The whole head of a floor grinder hangs on this plate: motor above, drum hub below, pivot ears at the sides. X is across and y rearward, from the motor's axis.

Motor: flange 300 mm, spigot 230 mm and 4 mm high, four M12 on a 265 mm circle at 45 degrees. The flange is hollow inside 216 mm.
Hub: spigot 160 mm and 8 mm high, face 196 mm, eight M10 on a 178 mm circle, the first 22.5 degrees from the x axis, their heads on top.
Ears: 20 mm plate at x 224 to 244 on both sides, y -50 to 102, each with a tab 60 mm long centred at y 25.
Shroud, against the underside: eight M8 at x ±50, y ±145, and at x ±190, y -35 and 85.
A service cover begins at y -178; keep behind it.

Motor and hub must be concentric. When the machine is tipped, 220 kg hangs from the ears; peak motor torque is 130 Nm. Quantity 150 a year.

One flat plate can join all four neighbours, so it is laser-cut from 20 mm S235, which welds readily to the ears. A casting would need a pattern and the same machining.

The two registers are milled in one set-up, which keeps motor and hub on one axis: a recess of 230 mm, 5 mm deep, above, and a 160 mm bore right through. The hub's screws stand in the recess on 15 mm of plate, and their heads lie inside the motor's hollow flange.

The thickness gives the motor's M12 threads 20 mm. Hanging the head puts 1.1 kN × 0.145 m = 160 Nm on each side. Even if the full 309 mm width there were only 15 mm thick, that is 14 MPa.

The outline narrows toward the ears and ends at y -165, 13 mm behind the service cover. Slots with 0.1 mm of play at each end locate the ears for welding. Hot-rolled 20 mm plate can measure up to 21 mm, and such an ear would be 0.8 mm too thick for a slot of 20.2 mm. The slots are therefore 21.2 mm wide, with the extra 1 mm on the outside, and the ears are welded against their inner edges.

CAD program (build123d, mm):

```python
"""Motor base."""

from math import cos, radians, sin, tan
from build123d import *

Z = Vector(0, 0, 1)
SIDES = (-1, 1)
CLEAR = {3: 3.4, 4: 4.5, 5: 5.5, 6: 6.6, 8: 9, 10: 11, 12: 13.5, 16: 17}
HUB_PILOT = 160
SHROUD_Z1 = 289
BASE_Z0 = 295
BASE_Z1 = 315
RECESS_D = 230
RECESS_Z = 310
MOTOR_PCD = 265
EAR_X = 224
EAR_T = 20
EAR_OVER = 1  # hot-rolled plate can be so much thicker
ARM_X = 256
TAB = 60
TAB_PLAY = 0.2


def at(point, out=Z, across=None):
    """A place whose z points out of the work."""
    return Location(Plane(origin=point, x_dir=across, z_dir=out))


def polar(r, angle, z=0):
    return Vector(r * cos(radians(angle)), r * sin(radians(angle)), z)


def circle_of(count, r, z, start=0, out=Z):
    return [at(polar(r, start + 360 * k / count, z), out) for k in range(count)]


def sunk(places, depth):
    return [p * Pos(0, 0, -depth) for p in places]


def outline(corners, plane=Plane.XY):
    """A face through (x, y) corners; a third number rounds the corner, or chamfers it if negative."""
    points = [Vector(c[0], c[1]) for c in corners]
    pieces = []
    for k, (p, c) in enumerate(zip(points, corners)):
        size = c[2] if len(c) > 2 else 0
        a, b = (points[k - 1] - p).normalized(), (points[(k + 1) % len(points)] - p).normalized()
        half = radians(a.get_angle(b)) / 2
        back = size / tan(half) if size > 0 else -size
        pieces.append((p + a * back, p + (a + b).normalized() * (size / sin(half) - size) if size > 0 else None, p + b * back))
    edges = []
    for (start, middle, end), following in zip(pieces, pieces[1:] + pieces[:1]):
        if middle is not None:
            edges.append(Edge.make_three_point_arc(start, middle, end))
        elif (end - start).length > 1e-6:
            edges.append(Edge.make_line(start, end))
        if (following[0] - end).length > 1e-6:
            edges.append(Edge.make_line(end, following[0]))
    return plane * Face(Wire(edges))


def both_halves(right):
    """An outline that is symmetric about x = 0, from its right half."""
    return [*right, *[(-c[0], *c[1:]) for c in reversed(right)]]


def rod(d, z0, z1, mode=Mode.ADD):
    add(Solid.make_cylinder(d / 2, z1 - z0, Plane.XY.offset(z0)), mode=mode)


def block(x0, x1, y0, y1, z0, z1, mode=Mode.ADD):
    add(Solid.make_box(x1 - x0, y1 - y0, z1 - z0, Plane((x0, y0, z0))), mode=mode)


def holes(places, d, depth, proud=0.0):
    with Locations(*places):
        rod(d, -depth, proud, Mode.SUBTRACT)


def tab(x0, x1, high, mode=Mode.ADD):
    """Hangs from z = 0, with its length along y; its slot has play all round."""
    play = TAB_PLAY / 2 * (mode == Mode.SUBTRACT)
    block(x0 - play, x1 + play, -TAB / 2 - play, TAB / 2 + play, -high, 0, mode)


hub_screws = circle_of(8, 89, RECESS_Z, 22.5)
motor_screws = circle_of(4, MOTOR_PCD / 2, BASE_Z1, 45)
shroud_screws = [at((sx * x, y, SHROUD_Z1), -Z) for sx in SIDES for x, y in ((50, -145), (190, -35), (190, 85), (50, 145))]
head_ears = [Pos(-EAR_X - EAR_T, 0), Pos(EAR_X, 0)]
head_tab = Pos(0, 25, BASE_Z1)
BASE_OUTLINE = both_halves([(68, -165, 20), (170, -64, 20), (ARM_X, -64, 10), (ARM_X, 114, 10), (165, 114, 20), (100, 165, 20)])


def base_blank():
    with BuildPart() as p:
        extrude(outline(BASE_OUTLINE, Plane.XY.offset(BASE_Z0)), BASE_Z1 - BASE_Z0, dir=Z)
        # The slots are widened outward only: the ears are welded against their inner edges
        for ear, (x0, x1) in zip(head_ears, ((-EAR_OVER, EAR_T), (0, EAR_T + EAR_OVER))):
            with Locations(ear * head_tab):
                tab(x0, x1, BASE_Z1 - BASE_Z0, Mode.SUBTRACT)
    return p.part


thick = BASE_Z1 - BASE_Z0
with BuildPart() as p:
    add(base_blank())
    rod(RECESS_D, RECESS_Z, BASE_Z1, Mode.SUBTRACT)
    rod(HUB_PILOT, BASE_Z0, BASE_Z1, Mode.SUBTRACT)
    holes(hub_screws, CLEAR[10], thick)
    holes(motor_screws, 12, thick)
    holes(sunk(shroud_screws, BASE_Z0 - SHROUD_Z1), 8, thick)

result = p.part
```
